A dark chamber is built as a unit and lowered into a sheet-metal tub, leaving a 2.0 mm gap along each side that must be closed against light. Measured back from the front wall's front face and up from the tub's floor, in mm: the front wall occupies 0 to 8 and the rear wall 311 to 319, both from 0 to 78 high. The tub's sides begin at 0.5. A deck lies on the two walls, from 78 to 84 high. Between the walls a carriage travels the whole length at heights of 6 to 32, with its end 2.5 mm from the tub's side. The chamber runs at up to 45 °C. Each instrument has two such gaps, so 2,000 parts are needed a year.

Three edges need closing on each side: both walls and the deck. One die-cut foam piece in the shape of a gate does all three without joints at the corners, where light would leak. It is 318.5 mm long and 84 mm high.

The foam is 3 mm thick and squeezed to 2 mm. Uncompressed it would foul the carriage's end, which passes at 2.5 mm, so the middle is cut away completely.

The rear leg is 8 mm wide, like its wall. The front leg is 7.5 mm wide, because the tub's side begins 0.5 mm behind the front wall's front face. The top strip is 8 mm high, covering the deck's 6 mm edge and 2 mm of the joint below it. No strip runs along the bottom, because the tub's floor closes that side. The part is flat and symmetrical in thickness, so the same piece turned over fits the other side.

CAD program (OpenSCAD, mm):

```openscad
// Side seal, lying flat. x runs to the rear, with the front wall's front face at -158.5;
// y runs up, with the tub's floor at 21.

$fn = 96;

BOTTOM = 18;
SEAM = -160;
SHEET = 1.5;
UNDER = BOTTOM + SHEET;
FLOOR = UNDER + SHEET;
SEAL_T = 3;
WALL_T = 8;
FRONT_WALL_Y = SEAM + SHEET;
REAR_WALL_Y = 152.5;
DECK_Z = 99;
DECK_T = 6;
DECK_TOP = DECK_Z + DECK_T;

module oblong(xs, ys, r = 0) {
    offset(r = r)
        offset(delta = -r)
            translate([xs[0], ys[0]])
                square([xs[1] - xs[0], ys[1] - ys[0]]);
}

y0 = FRONT_WALL_Y + 0.5;
y1 = REAR_WALL_Y + WALL_T;
top = DECK_TOP;

linear_extrude(SEAL_T)
    difference() {
        oblong([y0, y1], [FLOOR, top]);
        oblong([FRONT_WALL_Y + WALL_T, REAR_WALL_Y], [0, top - WALL_T], 2);
    }
```
